Design the piece that anchors a solar module clamp in its rail: pushed in from above with at most 150 N, it must catch by itself and later come out with hand tools. Heights count from the rail's flat top. The slot is 8.5 mm wide, its lips are 3 to 3.8 mm thick, and the channel beneath is at least 12 mm wide and 16 mm deep.

An M8 screw, 35 mm long with a 1.25 mm end chamfer, comes down on the slot's centreline and pulls the piece up with 6 kN; wind alone would pull with up to 2 kN. The screw's tip is at 23 mm during fitting, and at 14 to 4 mm once tight. Above, the piece enters a channel 16.6 mm wide that runs across the slot, with its ceiling as low as 34.8 mm. Two million are made yearly, for outdoor use, in a shop whose saw cuts no blank under 23.5 mm.

A barb that springs under each lip needs a long, soft leg, so I hang two legs from a bridge as high as the ceiling allows. The foot is 47 mm tall, of which 32.5 mm stands above the rail.

Each barb must move 0.96 mm. At an estimated 40 N over 28 mm, a leg 1.4 mm thick in its upper grip grooves sees 40 × 28 / (15.5 × 1.4² / 6) = 220 MPa. 6061-T6 yields at 240 MPa, so the legs should return.

The 7 mm bridge is tapped M8. During fitting the screw's tip stays above two inner ribs; once tight, the screw fills the 8 mm between them and the legs cannot close. The necks are 3 mm thick. Their skin yields at 6 kN, so a pull test must confirm them.

The section is extruded with a tie across the throat, which a 2.4 mm saw removes. The upper channel allows only 15.5 mm of length with play, so every 23.5 mm blank loses 8 mm to facing.

The part in build123d (millimetres):

```python
"""Click foot. Heights count from the tips of the barbs; the rail's flat top, where the shoulders rest at fitting, is at 14.5."""

from build123d import *

CORNER_R = 0.4
FOOT_L, FOOT_W, CAVITY_W = 15.5, 14, 10.8
FOOT_H, BRIDGE_W, THREAD_MOUTH = 47, 11, 8.6
BRIDGE_T = 7  # its underside is set high, for longer, softer legs
HAUNCH_Z, HAUNCH_R, ROOF_R = 43, 4, 1
POCKET_W = 9.8  # below the ribs the legs thicken, against the barbs' offset pull
RIB_Z, RIB_H, RIB_SLOPE, RIB_R = 30, 4.4, 0.6, 1  # set high, so that the tight screw reaches them even with its tip 14 mm above the rail
RIB_GAP = 8  # the screw only backs the ribs; its pull draws the barbs outward, under the lips
THROAT_TOP, THROAT_Z, THROAT_R = 18.6, 15, 3  # set low, to clear the screw's tip at its lowest, 4 mm above the rail
THROAT_W = 2.4  # set narrow: the necks are thicker, and they meet before a leg is bent too far
GRIP_Z, GRIP_PITCH, GRIP_COUNT, GRIP_DEPTH, GRIP_R = 19, 1.3, 16, 0.2, 1.1
NECK_W, NECK_R = 8.4, 0.3
SHOULDER_Z, SHOULDER_W, SHOULDER_LEAD = 14.5, 13.2, 3.5
BARB_Z, BARB_W, BARB_R = 10.6, 10.5, 0.2  # a flat ledge bears under each lip; the die is wire cut for this radius
TIP_W, TIP_T = 6.6, 0.9
THREAD_D = 8


def round_corners(sketch, radius, *corners):
    """Rounds the corners of a sketch that lie at the given points."""
    fillet([sketch.vertices().sort_by_distance(corner)[0] for corner in corners], radius)


def foot_section():
    corner, haunch = (BRIDGE_W / 2, FOOT_H), (FOOT_W / 2, HAUNCH_Z)
    waist, instep = (FOOT_W / 2, SHOULDER_Z + SHOULDER_LEAD), (THROAT_W / 2, BARB_Z)
    shoulder = [(SHOULDER_W / 2, SHOULDER_Z), (NECK_W / 2, SHOULDER_Z)]
    neck, barb = (NECK_W / 2, BARB_Z), (BARB_W / 2, BARB_Z)
    tip = [(TIP_W / 2, 0), (TIP_W / 2 - TIP_T, 0)]
    throat = [(THROAT_W / 2, THROAT_Z), (POCKET_W / 2, THROAT_TOP)]
    rib_roots = [(CAVITY_W / 2, RIB_Z + side * RIB_H / 2) for side in (-1, 1)]
    rib_face = [(RIB_GAP / 2, RIB_Z + side * (RIB_H / 2 - RIB_SLOPE)) for side in (-1, 1)]
    roof = (CAVITY_W / 2, FOOT_H - BRIDGE_T)
    with BuildSketch() as section:
        with BuildLine():
            Polyline((0, FOOT_H), corner, haunch, waist, *shoulder, neck, barb, *tip, instep, *throat,
                     rib_roots[0], *rib_face, rib_roots[1], roof, (0, FOOT_H - BRIDGE_T), close=True)
        make_face()
        round_corners(section, HAUNCH_R, haunch)
        round_corners(section, ROOF_R, corner, roof)
        round_corners(section, THROAT_R, instep, *throat)
        round_corners(section, RIB_R, *rib_face)
        round_corners(section, CORNER_R, *shoulder, *tip, *rib_roots)
        round_corners(section, NECK_R, neck)
        round_corners(section, BARB_R, barb)
        # finger grip
        with Locations([(FOOT_W / 2 - GRIP_DEPTH + GRIP_R, GRIP_Z + i * GRIP_PITCH) for i in range(GRIP_COUNT)]):
            Circle(GRIP_R, mode=Mode.SUBTRACT)
        mirror(about=Plane.YZ)
    return section.sketch


with BuildPart() as foot:
    with BuildSketch(Plane.YZ):
        add(foot_section())
    extrude(amount=FOOT_L / 2, both=True)
    with Locations((0, 0, FOOT_H)):  # M8 tapped through the bridge
        CounterSinkHole(THREAD_D / 2, THREAD_MOUTH / 2, depth=BRIDGE_T, counter_sink_angle=90)

result = foot.part
```
